Inside a robot's wrist, one small shaft carries the last axis's drive from one pair of mitre gears to the next. Design that shaft; 50 a year.

Put z = 0 at the upper gears' apex; the lower apex is at z = 114. A gear with a 10 mm bore and a 3 mm keyway sits at each end, its nose 11 mm from its apex and its back about 24 mm. Between the gears the shaft turns in two drawn-cup needle bearings for a 10 mm shaft, with no inner rings, at z 25 to 35 and 79 to 89. The hollow shaft around it has a 14 mm bore.

Peak torque is 10 N m, at up to 90 rpm and often reversing. The teeth press sideways with 730 N, about 14 mm from each apex. They also push each gear away from its apex with about 180 N; a bronze thrust washer between the gear's back and the hollow shaft's end takes that. The gears must not work loose along the shaft. Grease and clean air inside.

The needles run straight on the shaft, so it must be hard, round and to size. Ground h6 shafting of hardened steel is sold that way. I cut it to 92 mm, from nose to nose of the gears, and leave the 10 mm diameter untouched over its whole length.

The key seats are the weak places. There 10 N m gives 10,000 / 178 mm³ = 56 MPa, and the tooth force, 9.5 mm from the seat's end, gives 730 × 9.5 / 80 mm³ = 87 MPa in bending.

Each end has a key seat 3 mm wide and 1.8 mm deep. It runs out at the end face and stops at 23.5 mm from the apex, short of the needles at 25, which would otherwise roll over its edge.

An M4 thread, 8.5 mm deep, in each end takes a screw and washer that keep the gear from sliding off. The other way, where the teeth push it, the thrust washer stops it, so the shaft needs no shoulder. The shaft is the same from both ends.

The part in FreeCAD (millimetres):

```python
"""J6 idler."""

import FreeCAD as App
import Part
from FreeCAD import Vector

WRIST_DROP = 114
SLIP = 0.04
PITCH = {3: 0.5, 4: 0.7, 5: 0.8, 6: 1, 8: 1.25, 10: 1.5, 12: 1.75, 16: 2}
KEYS = {10: (3, 3, 1.8), 16: (5, 5, 3), 19: (6, 6, 3.5), 20: (6, 6, 3.5), 22: (6, 4, 2.5), 32: (10, 8, 5)}  # shaft: width, height, seat; the hollow 22 has a low key
GEAR_SEAT = 25
GEAR_NOSE = 11
THRUST_FACE = GEAR_SEAT - 1 - SLIP


def slot(a, b, width, x):
    """A slot along z between the end centres a and b, on the plane at x."""
    r = width / 2
    return Part.Face(Part.Wire([
        Part.LineSegment(Vector(x, r, a), Vector(x, r, b)).toShape(),
        Part.Arc(Vector(x, r, b), Vector(x, 0, b + r), Vector(x, -r, b)).toShape(),
        Part.LineSegment(Vector(x, -r, b), Vector(x, -r, a)).toShape(),
        Part.Arc(Vector(x, -r, a), Vector(x, 0, a - r), Vector(x, r, a)).toShape(),
    ]))


def turned(d, z0, z1, edge=0.5):
    """A round bar about z, chamfered by edge at both ends."""
    bar = Part.makeCylinder(d / 2, z1 - z0, Vector(0, 0, z0))
    return bar.makeChamfer(edge, [e for e in bar.Edges if isinstance(e.Curve, Part.Circle)])


def tapped(m, face, to):
    """Blind threads from a face; the tap drill goes two pitches further."""
    core, depth = round(m - PITCH[m] + 0.01, 1), abs(to - face)
    drill = depth + 2 * PITCH[m]
    way = 1 if to > face else -1
    start, along = Vector(0, 0, face), Vector(0, 0, way)
    thread = Part.makeCylinder(m / 2, depth, start, along)
    hole = Part.makeCylinder(core / 2, drill, start, along)
    tip = Part.makeCone(core / 2, 0, 0.3 * core, Vector(0, 0, face + way * drill), along)
    return thread.multiFuse([hole, tip])


def keyseat(shaft, middle, length):
    width, _, depth = KEYS[shaft]  # DIN 6885
    half = (length - width) / 2
    return slot(middle - half, middle + half, width, shaft / 2 - depth).extrude(Vector(depth + 0.1, 0, 0))


GEAR_KEY_L, RUN_OUT = 12, 8  # a gear's key seat runs out at the shaft's end
SMALL_KEY = (GEAR_NOSE + THRUST_FACE) / 2  # from the apex


def gear_seat(middle, end):
    return middle + end * RUN_OUT / 2, GEAR_KEY_L + RUN_OUT


KEYSEATS = [gear_seat(SMALL_KEY, -1), gear_seat(WRIST_DROP - SMALL_KEY, 1)]  # middle and length

z0 = GEAR_NOSE
z1 = WRIST_DROP - GEAR_NOSE

p = turned(10, z0, z1)
p = p.cut(tapped(4, z0, z0 + 8.5))
p = p.cut(tapped(4, z1, z1 - 8.5))
for seat in KEYSEATS:
    p = p.cut(keyseat(10, *seat))

result = p.removeSplitter()
Part.show(result)
```
